We need the toothed bar that a robot carriage drives itself along. Eleven of them lie end to end on 960 mm stations, and the pinion must cross the joints without noticing.

The pinion is module 4, 20 teeth, left-hand helix of 19.528°, 40 mm wide, on an upright shaft. Take its pitch line as datum. The milled seat under the bar starts 5 mm behind that line and ends at a shoulder 35 mm behind it. The pinion's mid-height is 19.5 mm above the seat. Holes in the seat will be made to suit your part.

Peak force is 9 kN along the track, in both directions, with 3.5 kN pushing the bar off the pinion and 3.2 kN up or down. Play in the mesh should stay near 0.1 mm. Coolant mist and fine chips are about; a felt wheel greases the teeth. 440 a year.

The helix gives a pitch of π x 4 / cos 19.528° = 13.333 mm along the track, so 960 mm holds exactly 72 teeth. At mid-width both ends fall in a tooth gap. The bar is 959.4 mm long, and the 0.6 mm joint crosses the slanting flanks only toward the bar's edges.

It is 39 mm square C45 bar: 35 mm from pitch line to shoulder plus 4 mm of tooth, and 39 high to centre on the pinion. The teeth are cut and induction-hardened, then all sides and flanks are ground, since hardening bends a long bar. The gaps are cut 0.04 mm wide of nominal for play.

Eight M8 screws stand 120 mm apart, 21 mm behind the pitch line, with their heads sunk 10 mm. At about 25 kN each and a friction of 0.12 they hold 24 kN, against 9. Two 8 mm dowel holes, 720 mm apart, keep the pitch across the joints. The shoulder takes the 3.5 kN.

CAD program (CadQuery, mm):

```python
"""Rack. X runs along the track, Y points up from the pinion's mid-height, and Z from the pitch line toward the pinion."""

import math
import cadquery as cq

RACK_MODULE, RACK_HELIX, RACK_SIZE, RACK_LENGTH, RACK_PITCH = 4, 19.528, 39, 960, 120
TRACK_BACKLASH = 0.04  # off the teeth of the rack, and of its pinion


def rack_gaps(module, length, width, helix=0, backlash=0.15):
    """The tooth gaps of a rack along X, teeth toward +Z, pitch line on the origin with a gap there."""
    stretch, lean = 1 / math.cos(math.radians(helix)), math.tan(math.radians(helix))
    pitch, side = math.pi * module * stretch, width / 2 + 1
    half = lambda z: (math.pi * module / 4 + backlash / 2 + z * math.tan(math.radians(20))) * stretch
    shape = [
        cq.Vector(s * half(z) - side * lean, -side, z)
        for s, z in ((-1, 1.1 * module), (-1, -1.25 * module), (1, -1.25 * module), (1, 1.1 * module))
    ]
    profile = cq.Face.makeFromWires(cq.Wire.makePolygon(shape, close=True))
    gap = cq.Solid.extrudeLinear(profile, cq.Vector(2 * side * lean, 2 * side, 0))
    count = int(length / 2 / pitch) + 1
    return cq.Workplane("XY").pushPoints([(k * pitch, 0) for k in range(-count, count + 1)]).eachpoint(gap)


RACK_SCREW_HOLE, RACK_SCREW_SINK, RACK_SINK_DEPTH = 9, 15, 10  # M8
RACK_SCREW_X = 21  # behind the pitch line
RACK_DOWEL = 8

# The face that takes the screws' heads, with its local Y along the track
RACK_TOP = cq.Workplane("ZX", origin=(0, RACK_SIZE / 2, -RACK_SCREW_X))

rack = (
    cq.Workplane("XY", origin=(0, 0, RACK_MODULE - RACK_SIZE))
    .box(RACK_LENGTH - 0.6, RACK_SIZE, RACK_SIZE, centered=(True, True, False))
    .cut(rack_gaps(RACK_MODULE, RACK_LENGTH, RACK_SIZE, RACK_HELIX, TRACK_BACKLASH))
    .copyWorkplane(RACK_TOP)
    .rarray(1, 6 * RACK_PITCH, 1, 2)
    .hole(RACK_DOWEL)
    .copyWorkplane(RACK_TOP)
    .rarray(1, RACK_PITCH, 1, RACK_LENGTH // RACK_PITCH)
    .cboreHole(RACK_SCREW_HOLE, RACK_SCREW_SINK, RACK_SINK_DEPTH)
)

result = rack
```
